A small servo motor turns a robot's forearm through a toothed belt. This part holds the motor in its housing and lets the belt be slackened and tightened.

Datum: the motor's axis with the belt at working tension. The driven axis lies 35 mm above it.
- Motor: 40 mm square, 600 g, pilot 30 × 2.5 mm, four M4 threads on a 46 mm circle at its corners. Its pulley begins 3.5 mm in front of its face.
- Driven side: the driven pulley's near end stands 2.5 mm in front of the motor's face. A guard tube on the driven axis, 18.2 mm across and turning with the forearm, ends 2 mm in front of it. The plate passes behind both when the belt is slackened.
- Housing: two M5 threaded bosses, 16 mm above the datum and 29 mm to either side.
- An M5 adjusting screw comes in level from the right. Its tip stands 37 mm to the right and 32 mm above.
- For assembly the motor must come at least 5 mm nearer to the driven axis. For tensioning it must go at least 1 mm further away.
- Belt pull at peak torque: 47 N, plus pretension.
- Quantity: 30 a year.

Straight slots would need the motor to be pushed square while both screws are loose. With the adjusting screw off to one side, a swing is simpler: the right-hand screw is the pivot, in a round 5.5 mm hole, and the left one locks in a curved slot of 58 mm radius.

The slot allows 11° toward slack and 2.5° toward tight. That brings the axes about 5.7 mm nearer or 1.3 mm further apart. A short arm reaches up to the adjusting screw, which bears on its edge 16 mm above the pivot and so swings the motor away from the driven axis.

Everything lies in one plane, so the plate is laser cut from 2 mm steel. It stays clear of the motor's pulley at 3.5 mm and, by 0.5 mm, of the driven one, and the motor's pilot still passes through its 30.3 mm hole. The slot has an 11 mm wide band of metal round it. Tumbling takes off the burrs, and zinc protects the steel.

The guard tube needs room too. The plate's upper edge lies 22 mm above the motor's axis. Left straight, it would come within 7.1 mm of the driven axis at full slack and overlap the tube's 9.1 mm radius by 2 mm, with no gap between the two faces. That edge therefore has a recess 24 mm wide and 3 mm deep, centred over the motor's axis. This leaves 1 mm between plate and tube, and 3.85 mm of metal above the pilot's hole.

CAD program (build123d, mm):

```python
"""J4 motor plate.

The origin lies on the motor's axis, at its face. Seen from the pulley's side, x points up to the driven axis and y to the left.
The places of the screws are given as (to the right, height), with heights counted from 55 mm below the motor's axis.
"""

import math
from collections import namedtuple
from build123d import *

def polar(radius, angle):
    return radius * math.cos(math.radians(angle)), radius * math.sin(math.radians(angle))


def circle_of(pcd, count, start=0):
    return [polar(pcd / 2, start + 360 * k / count) for k in range(count)]


ELBOW_OFFSET = 90
CLEAR = {3: 3.4, 4: 4.5, 5: 5.5, 6: 6.6, 8: 9, 10: 11}
Servo = namedtuple("Servo", "name frame pilot pilot_h pcd screw flange stator brake encoder rotor journal shoulder shaft tip key end_screw grams holds")
SERVO_J4 = Servo("80 W", 40, 30, 2.5, 46, 4, 5, 52, 26, 18, 22, 10, 3.5, 8, 11.3, 2, 3, 600, 0.32)
J4_CENTRES = 35
FLAT_PLATE_T = 2
J4_MOTOR_SCREWS = [(-29, 71), (29, 71)]
J4_SWING, J4_JACK_AT = (-2.5, 11), (37, 87)  # degrees from tight to slack; where the jack screw bears on the plate's arm
ADD, CUT = Mode.ADD, Mode.SUBTRACT


def rods(d, z0, z1, at=((0, 0),), plane=Plane.XY, mode=ADD):
    with BuildSketch(plane.offset(z0)) as sketch:
        with Locations(*at):
            Circle(d / 2)
    extrude(sketch.sketch, z1 - z0, dir=plane.z_dir, mode=mode)


def small_motor_holes():
    rods(SERVO_J4.pilot + 0.3, 0, FLAT_PLATE_T, mode=CUT)
    rods(CLEAR[SERVO_J4.screw], 0, FLAT_PLATE_T, circle_of(SERVO_J4.pcd, 4, 45), mode=CUT)


lock, pivot, jack = (Vector(z - ELBOW_OFFSET + J4_CENTRES, -y) for y, z in (*J4_MOTOR_SCREWS, J4_JACK_AT))
swing = Edge.make_circle((lock - pivot).length, Plane(pivot), *(90 + angle for angle in J4_SWING))
with BuildPart() as plate:
    with BuildSketch():
        RectangleRounded(SERVO_J4.frame + 2, SERVO_J4.frame + 2, 3)
        with Locations((pivot.X - 3, (lock.Y + jack.Y) / 2)):
            RectangleRounded(18, lock.Y - jack.Y, 5)
        with Locations((jack.X - 8, jack.Y + 3.5)):
            RectangleRounded(26, 7, 2)
        SlotArc(swing, 11)
        SlotArc(swing, CLEAR[5], mode=CUT)
        with Locations(pivot):
            Circle(CLEAR[5] / 2, mode=CUT)
        with Locations((pivot.X + 6, 0)):  # a recess 3 deep in the upper edge, which clears the guard tube at full slack
            RectangleRounded(6, 24, 2, mode=CUT)
    extrude(amount=FLAT_PLATE_T)
    small_motor_holes()

result = plate.part
```
